The innermost of three concentric shafts in a robot's forearm turns the tool flange through a 72:1 reducer. Between its two steel end pieces we need the long middle part.

- End pieces: each has a socket 10 mm deep, which we will bore 0.15 mm over your outside diameter. The sockets' floors are 587 mm apart. Both pieces are of weldable or preheated steel.
- Supports: a spline in front and the motor's shaft behind, 628 mm apart.
- Round it, another shaft turns, with a bore of 27.5 mm. They must never touch.

The torque peaks at 22 N m and reverses all day; the speed reaches 3,000 rpm. Wind-up must stay under 0.03° at the flange. The space is dry and closed. 1,500 a year.

Stock steel tube does this with a single saw cut at each end: 19.05 mm outside, 2.4 mm wall, 587 mm long, in S355, which welds into both sockets.

The peak torque gives 22,000 × 9.5 / 8,880 = 24 MPa of shear, so strength decides nothing. Stiffness does. The tube winds up by 22,000 × 587 / (80,000 × 8,880) = 0.018 rad, or 1.0°, and the reducer turns that into 0.014° at the flange.

Whirling is the other limit. On supports 628 mm apart, the tube's first critical speed is about 7,300 rpm, more than twice the 3,000 rpm it runs at. A solid bar of the same diameter would weigh over twice as much and whirl earlier.

Between this tube and the 27.5 mm bore round it 4.2 mm remain on each side, enough for bow and weld distortion.

The model, in FreeCAD:

```python
"""A6 drive tube. z runs from the wrist's centre back toward the motor; the front socket's floor is at 583."""

import FreeCAD as App
import Part
from FreeCAD import Vector

# A6_TUBE
d = 19.05
wall = 2.4
start = 583
end = 1170


def barrel(d, z0, z1):
    """A cylinder from z0 to z1 along the z axis."""
    return Part.makeCylinder(d / 2, z1 - z0, Vector(0, 0, z0))


shaft = barrel(d, start, end).cut(barrel(d - 2 * wall, start, end))

result = shaft
Part.show(result)
```
